This arm of a rental racing quadcopter carries a motor 112.5 mm from the frame's centre, with 12 N of upward thrust and 0.17 N m of torque; it breaks often, so it must be cheap, and one part must serve all four corners, which mirror each other. With x along the arm from the centre, two plates clamp its root out to about x = 31 mm, a central key bears on it at x = 8, the neighbouring arms border it along lines at +50.2° and -39.8°, and M3 screws pass at (29.8, 12.3), at (15.8, -13.1) on the border with a neighbour, and at (21.5, 2.0), where the screw stays in during an arm change. The motor has four M3 screws on a 16 mm circle, a 29 mm rotor, and a 4.7 mm screw head that reaches 0.2 mm below its foot; a wire cover 9.6 mm wide sits on top from x = 35 to 98, widening to 12.4 mm over its last 7 mm. Make 12,000 a year.

A flat piece with no top or bottom can be turned over for the mirrored corners, so I rout the arm from 5 mm phenolic laminate. That is cheap and needs no mould.

The waist is 9.7 mm wide, just enough for the wire cover. The highest bending stress comes near the root, where the arm is 11 mm wide: 12 N × 75 mm over 11 × 5² / 6 mm³ is 20 MPa, against about 100 MPa for the laminate.

The root is forked and open toward the centre, so it slides off the screw that stays in. The border screw gets half a hole, drilled whole before the outline is cut through it. A lobe reaches out to the third screw.

At the motor a 7 mm hole clears the screw head. The tip runs on to x = 135, 8 mm past the rotor, and so meets a post before the motor does. A small triangular window lightens it.

The part in CadQuery (millimetres):

```python
"""Arm."""

import math
import cadquery as cq

MOTOR_X, MOTOR_Y = 86.5, 72
ARM_L = math.hypot(MOTOR_X, MOTOR_Y)
ARM_ANGLE = math.degrees(math.atan2(MOTOR_Y, MOTOR_X))
ARM_T = 5
M3 = 3
M3_CLEAR = 3.2
M3_WIDE = 3.4
STACK_PITCH = 30.5  # the standard 30.5 x 30.5 flight stack
SIDE_SCREW_X = 20.5
POST_X = 15
POST_Y = 28.5
STACK_AT = [(a * STACK_PITCH / 2, b * STACK_PITCH / 2) for b in (-1, 1) for a in (1, -1)]
KEY_R = 8
ROOT_GAP = 0.1
ARM_SIDE = [(40, 5.5, 60), (70, 4.8, 200), (95, 5.5, 10), (102, 12, 4), (ARM_L - 1, 10.5, 20),
            (121, 11.8, 3), (127, 5.5, 10), (135, 4, 3.5)]
ARM_WINDOW = [(123, -4.2, 1.1), (132.5, 0, 1.1), (123, 4.2, 1.1)]
ROOT_LOBE = [(23, 26.5, 4), (19.5, 33, 4), (11, 33, 4), (10, 22, 6), (ROOT_GAP, 17, 1)]  # in the frame's x and y
FORK_MOUTH, FORK_SLOT_L = 8, 4  # the root slides off its stack screw, so the boards stay in when an arm is changed
ROOT_FLANK = [(25, ROOT_GAP, 0.5), (26, 14, 16)]
MOTOR_PCD, SHAFT_RELIEF_D = 16, 7  # the standard 16 mm motor foot


def outline(corners):
    """A closed wire from corners (x, y, radius), each rounded by a true arc."""
    wire = None
    for before, (x, y, radius), after in zip(corners[-1:] + corners[:-1], corners, corners[1:] + corners[:1]):
        corner = cq.Vector(x, y)
        a, b = ((cq.Vector(*p[:2]) - corner).normalized() for p in (before, after))
        half = math.acos(max(-1, min(1, a.dot(b)))) / 2
        rounded = radius and half <= 1.569
        reach = radius / math.tan(half) if rounded else 0
        start, end = corner + a * reach, corner + b * reach
        if wire is None:
            wire = cq.Workplane("XY").moveTo(start.x, start.y)
        else:
            wire = wire.lineTo(start.x, start.y)
        if rounded:
            crown = corner + (a + b).normalized() * (radius / math.sin(half) - radius)
            wire = wire.threePointArc((crown.x, crown.y), (end.x, end.y))
    return wire.close()


def on_arm(x, y, *rest):
    """A place in the frame's x and y, in the coordinates of the rear left arm."""
    c, s = math.cos(math.radians(ARM_ANGLE)), math.sin(math.radians(ARM_ANGLE))
    return (x * c + y * s, y * c - x * s, *rest)


def arm_outline():
    key_x, key_y = (KEY_R / f(math.radians(ARM_ANGLE)) for f in (math.cos, math.sin))
    root_start = [(key_x * (1 - ROOT_GAP / key_y), ROOT_GAP, 1)] + ROOT_FLANK
    root_end = ROOT_LOBE + [(ROOT_GAP, key_y * (1 - ROOT_GAP / key_x), 1)]
    x, y = on_arm(*STACK_AT[2])
    prong = [(KEY_R, FORK_MOUTH / 2, 1), (x - FORK_SLOT_L, M3_WIDE / 2, 5), (x + M3_WIDE / 2, M3_WIDE / 2, M3 / 2)]
    fork = [(u, y + v, r) for u, v, r in prong] + [(u, y - v, r) for u, v, r in prong[::-1]]
    return outline([on_arm(*c) for c in root_start] + [(u, -v, r) for u, v, r in ARM_SIDE[1:]] + ARM_SIDE[::-1]
                   + [on_arm(*c) for c in root_end] + fork)


arm = (
    arm_outline().extrude(ARM_T)
    .cut(outline(ARM_WINDOW).extrude(ARM_T))
    .faces(">Z").workplane(origin=(0, 0, ARM_T))
    .pushPoints([on_arm(POST_X, POST_Y), on_arm(SIDE_SCREW_X, 0)])
    .hole(M3_CLEAR)
    .pushPoints([(ARM_L, 0)])
    .hole(SHAFT_RELIEF_D)
    .center(ARM_L, 0)
    .polarArray(MOTOR_PCD / 2, 45, 360, 4)
    .hole(M3_CLEAR)
)

result = arm
```
